Under a drone's spray tank, this flange holds the strainer in place and passes the liquid to the hose. One per machine, 3,000 a year.

Let z = 0 be the plane of the four M4 inserts' heads, which stand 1 mm below the tank's wall on a 50 mm circle, at 45° to the machine's axes. The tank is not moulded precisely: opposite inserts may be 1.2 mm nearer or farther apart. Screws are M4, with washers of 12 mm.

The strainer's rubber rim is 38 mm across and sits centred in the tank's outlet. It is 2.5 mm thick at its bead, and seals when squeezed by a fifth between flange and tank. The hose elbow has a G1/4 thread 7 mm long and screws in from below.

The liquid stands less than 0.2 m high, but crews tug at the hose. It is wetted by crop chemicals inside and out.

The seal needs 2.0 mm between the flange and the tank. The inserts' heads give 1 mm, so a round bed 1 mm deep gives the rest. The screws pull the flange hard on to the heads, and the squeeze does not depend on how tight they are.

The bed is 39.2 mm across, and the strainer's rim centres the flange. The screws therefore only have to find their inserts. Holes of 5.5 mm leave 1.5 mm of room on each diagonal, against a scatter of 1.2, and the washers overlap a centred hole by 3.25 mm all round.

Glass-filled polypropylene stands the chemicals and stays stiff under the screws. It is injection moulded, with the port drilled and tapped afterwards.

The plate is 4 mm thick, with 7 mm radii round the holes. A 20 mm boss, 9 mm deep, takes the elbow's whole thread. Two crossed ribs brace it against a tug on the hose.

The model, in build123d:

```python
"""Outlet flange. Presses the strainer's rim under the tank, and takes the G1/4 elbow; z = 0 lies on the inserts' heads."""

import math
from build123d import *

DRAIN_D = 38
DRAIN_SCREW_R = 25
FLANGE_T = 4
FLANGE_BED = 1
FLANGE_EAR_R = 7
FLANGE_HOLE = 5.5
ADD = Mode.ADD
CUT = Mode.SUBTRACT
Z = Vector(0, 0, 1)


def sin(angle):
    return math.sin(math.radians(angle))


def cos(angle):
    return math.cos(math.radians(angle))


def tan(angle):
    return math.tan(math.radians(angle))


def polar(r, angle):
    return (r * cos(angle), r * sin(angle))


def ring_of(r, count, first=0):
    return [polar(r, first + 360 * k / count) for k in range(count)]


def outline(points, plane=Plane.XY, r=0):
    """A sketch of one polygon, with corners of radius r."""
    area = sum(p[0] * q[1] - p[1] * q[0] for p, q in zip(points, points[1:] + points[:1]))
    face = Face(Wire.make_polygon(points if area > 0 else points[::-1]))
    return plane * (face.fillet_2d(r, face.vertices()) if r else face)


def hull(circles, plane=Plane.XY):
    """A sketch of a belt round circles (x, y, r), listed anticlockwise."""
    touch = lambda c, a: Vector(c[:2]) + Vector(polar(c[2], a))
    pairs = list(zip(circles, circles[1:] + circles[:1]))
    ways = [math.degrees(math.atan2(q[1] - p[1], q[0] - p[0]) - math.acos((p[2] - q[2]) / math.dist(p[:2], q[:2]))) for p, q in pairs]
    edges = []
    for (p, q), a, b in zip(pairs, ways, ways[1:] + ways[:1]):
        edges += [Edge.make_line(touch(p, a), touch(q, a)), Edge.make_three_point_arc(touch(q, a), touch(q, a + (b - a) % 360 / 2), touch(q, b))]
    return plane * Face(Wire(edges))


def pin(at, along, d, length, draft=0, mode=ADD):
    """A round boss or hole from a point; it narrows by its draft."""
    plane, r = Plane(at, z_dir=along), d / 2
    add(Solid.make_cone(r, r - length * tan(draft), length, plane) if draft else Solid.make_cylinder(r, length, plane), mode=mode)


def drill(holes):
    """Holes (mouth, direction, diameter, depth)."""
    for at, along, d, depth in holes:
        pin(at, along, d, depth, mode=CUT)


DRAIN_SCREWS = ring_of(DRAIN_SCREW_R, 4, 45)
PORT_D = 13.16
PORT_L = 9
PORT_TAPS = [((0, 0, -PORT_L), Z, PORT_D, PORT_L + 3)]
drilled = True

with BuildPart() as flange:
    extrude(hull([(x, y, FLANGE_EAR_R) for x, y in DRAIN_SCREWS]), FLANGE_T, dir=-Z, taper=2)
    pin((0, 0, 0), -Z, 20, PORT_L, 1.5)
    for angle in (0, 90):  # ribs
        extrude(Rot(0, 0, angle) * outline([(-22, 0), (22, 0), (21.8, -FLANGE_T), (9, 1 - PORT_L), (-9, 1 - PORT_L), (-21.8, -FLANGE_T)], Plane.XZ), 1, both=True)
    pin((0, 0, 0), -Z, 11.5, PORT_L, 1, CUT)
    pin((0, 0, 0), -Z, DRAIN_D + 1.2, FLANGE_BED, 5, CUT)
    drill([((x, y, 0), -Z, FLANGE_HOLE, FLANGE_T) for x, y in DRAIN_SCREWS])
    if drilled:
        drill(PORT_TAPS)

result = flange.part
```
